Design the piece that locks a lift sheave's axle to its yoke, 20 a year. The axle is 40 mm in diameter and ends flush with the yoke cheek's front face, from which a 30 mm spigot stands out by 8 mm; the cheek is a flat steel plate, 15 mm thick, free for 130 mm below the axle. Greased bronze bushes drag the axle round with up to 240 N m, it must not creep along its bore either, and a lifting carriage passes 18 mm in front of the cheek.

A flat arm does both jobs: welded to the spigot it stops rotation, and lying on the cheek it stops the axle from sliding in. One screw through its end stops it from coming out.

I set that screw 62 mm from the axle. The drag of 240 N m then becomes 3.9 kN, which an M8 carries in shear, and in 5 mm plate it presses on the hole with 3,900 / (8 × 5) = 97 MPa. The eye has a radius of 27 mm, so it overlaps the 40 mm bore by 7 mm all round. The arm tapers along tangents to a 12 mm radius at the screw.

Plate and screw head together stand under 10 mm off the cheek, inside the 18 mm. The outline and both holes, 30.4 and 9 mm, come from one laser cut in S355, which welds readily to the axle. It is blackened together with it.

CAD program (OpenSCAD, mm):

```openscad
// Sheave flag.

$fn = 96;

SHEAVE_PIN = 40;
FLAG_T = 5;
SHEAVE_FLAG_REACH = 62;
CLEAR = 9;  // clearance hole for the M8 thread

diameter = SHEAVE_PIN;
reach = SHEAVE_FLAG_REACH;
thread = 8;

eps = 0.01;

module hole(d, point) {
    translate([point[0], point[1], -eps])
        cylinder(d = d, h = FLAG_T + 2 * eps);
}

// Two circles and the tangents between them.
module link(start, start_r, end, end_r) {
    hull() {
        translate(start) circle(start_r);
        translate(end) circle(end_r);
    }
}

difference() {
    linear_extrude(FLAG_T)
        link([0, 0], diameter / 2 + 7, [reach, 0], thread + 4);
    hole(diameter * 0.75 + 0.4, [0, 0]);
    hole(CLEAR, [reach, 0]);
}
```
